- An underwater crawler hangs slightly tail-down and heavy on one side. Two of these, stacked on one side plate, level it.
- Together they must add about 2.3 N in water.
- More may be stacked later to balance a payload, so each must work as one of a pile.
- Datum: crawler's centre on the floor, x forward, z up.
- Seat: the flat inner face of an upright side plate, 134 mm from the centreline. It has two M5 threads at x = 176, z = 84 and 120.
- Room on that face: x from 157 to 197, z from 69 to 134.
- Demineralised pool water; must not rust or trap dirt.
- Yearly need: 24.

Each weight has to bring about 1.15 N in water within a space 40 mm wide. Stainless 316 suits pool water, and at 8 g/cm³ it keeps seven eighths of its weight when submerged.

A plate of 30 x 60 x 9.53 mm, less its holes, weighs 133 g. That leaves 1.14 N in water, or 2.28 N for the pair. It is laser-cut from plate, so the outline needs no tooling, and the holes are finished in a jig.

Two 5.5 mm holes, 36 mm apart, pass the M5 screws. Both faces are flat and the holes run straight through, so more can be stacked on longer screws. The corners have 3 mm radii.

CAD program (OpenSCAD, mm):

```openscad
// Trim weight. Two on the near plate level the crawler in water. Both plates have the seat, for as many more as a payload on the rear deck needs.
// Drawn lying flat, with the origin in the middle of one face; on the crawler X runs fore and aft, Y stands upright and Z points across.

$fn = 96;

TRIM_W = 30;
TRIM_H = 60;
TRIM_T = 9.53;
TRIM_R = 3;
TRIM_SCREW_DZ = 18;
CLEAR_5 = 5.5;
SIDES = [-1, 1];

module weight() {
    linear_extrude(TRIM_T)
        difference() {
            offset(r = TRIM_R)
                square([TRIM_W - 2 * TRIM_R, TRIM_H - 2 * TRIM_R], center = true);
            for (way = SIDES)
                translate([0, way * TRIM_SCREW_DZ])
                    circle(d = CLEAR_5);
        }
}

weight();
```
